- Job: snaps a cam lock into a steel door from the front and then draws the lock's head tight against the sheet.
- Datum: the door's front face, on the lock's axis; distances run rearward and upward.
- Seat: a channel 8 mm wide and 7.8 mm above the axis. From 12.4 mm on, its floor falls at 14° to 6.7 mm above the axis; the housing ends at 18 mm.
- Fixing points: two 1.5 mm studs, 4.0 mm back and 1.8 mm either side of the middle. Their upset heads stand 0.25 mm above the strip.
- Door: sheet 0.7 to 1.5 mm, hole 19.1 mm. The clip must duck fully inside this hole. A pocket 3.2 mm wide and 1.7 mm long lies directly behind the head.
- Pull on the head: 5 N or more. Pushing in the whole lock may take 100 N.
- Indoor air; 200,000 a year.

A spring that ducks through the hole and still pulls afterwards needs long travel in a short channel. This one is 0.4 mm carbon steel strip, 7 mm wide, formed soft, then hardened, tempered and blackened.

At 7 mm width the hole's edge is 8.9 mm above the axis, while the free ridge stands at about 14 mm. One 15 mm leaf bent that far would reach some 2,800 MPa. So the strip runs back along the channel, loops in the recess and returns as a ramp, and both legs flex. About 16 N × 15 mm then gives 1,290 MPa. That is close to the limit, so samples need a check for set.

The end is a 2.5 mm tongue that slopes in the hole and draws the head in, with an estimated 6 to 9 N. Square shoulders beside it stand behind the sheet. Pressed flat, the tongue ducks into the pocket. Two 1.6 mm holes take the studs.

CAD program (CadQuery, mm):

```python
"""Clip. x runs rearward and z upward from the underside of its front end, at the studs:
2.6 mm behind the door's front face and 7.8 mm above the lock's axis."""

import math

import cadquery as cq

RECESS_ANGLE = 14
STUD_X = 1.8
CLIP_W, CLIP_BEND_R, CLIP_CORNER = 7, 0.65, 0.5
TONGUE_W, TONGUE_L, TONGUE_R = 2.5, 1.5, 0.2
STUD_HOLE_D, STUD_HOLE_X = 1.6, 1.4
CLIP_T = 0.4
CLIP_LEGS = [(9.7, -RECESS_ANGLE), (4.3, 180 + RECESS_ANGLE), (2.9, -27.5), (10.8, 41), (1.95, 0)]


def polar(point, length, heading):
    """The point at a length and heading from another."""
    angle = math.radians(heading)
    return point[0] + length * math.cos(angle), point[1] + length * math.sin(angle)


def leaf_line(legs, thickness):
    """The middle line of a clip, from the end of its root, as points with headings:
    the ends of each straight, and the middle of each bend."""
    point, heading = (0, thickness / 2), 0
    line = [(point, heading)]
    radius = CLIP_BEND_R + thickness / 2
    for length, bend in legs:
        point = polar(point, length, heading)
        line.append((point, heading))
        if bend:
            for turn in (bend / 2, bend):
                chord = 2 * radius * math.sin(math.radians(abs(turn) / 2))
                line.append((polar(point, chord, heading + turn / 2), heading + turn))
            point, heading = line[-1]
    return line


def draw_side(profile, points):
    """Draw straights and bends in turn, from the first of the points."""
    for i in range(1, len(points) - 1, 3):
        profile = profile.lineTo(*points[i]).threePointArc(points[i + 1], points[i + 2])
    return profile.lineTo(*points[-1])


def shoulders(thickness):
    """What is trimmed away beside the tongue, about its tip."""
    return (
        cq.Workplane("XY")
        .rarray(1, CLIP_W + TONGUE_W, 1, 2)
        .rect(2 * TONGUE_L, CLIP_W)
        .extrude(thickness, both=True)
        .edges("|Z")
        .fillet(TONGUE_R)
    )


legs = CLIP_LEGS
thickness = CLIP_T

line = leaf_line(legs, thickness)
left = [polar(point, thickness / 2, heading + 90) for point, heading in line]
right = [polar(point, thickness / 2, heading - 90) for point, heading in reversed(line)]

profile = draw_side(cq.Workplane("XZ").moveTo(*left[0]), left)
profile = draw_side(profile.lineTo(*right[0]), right).close()
leaf = profile.extrude(CLIP_W / 2, both=True).edges("|Z").fillet(CLIP_CORNER)

(nose_x, nose_z), nose_heading = line[-1]
notches = (
    shoulders(thickness)
    .rotate((0, 0, 0), (0, 1, 0), -nose_heading)
    .translate((nose_x, 0, nose_z))
)
leaf = leaf.cut(notches)

leaf = (
    leaf.copyWorkplane(cq.Workplane("XY", origin=(0, 0, thickness)))
    .pushPoints([(STUD_HOLE_X, y) for y in (-STUD_X, STUD_X)])
    .hole(STUD_HOLE_D, thickness)
)

result = leaf
```
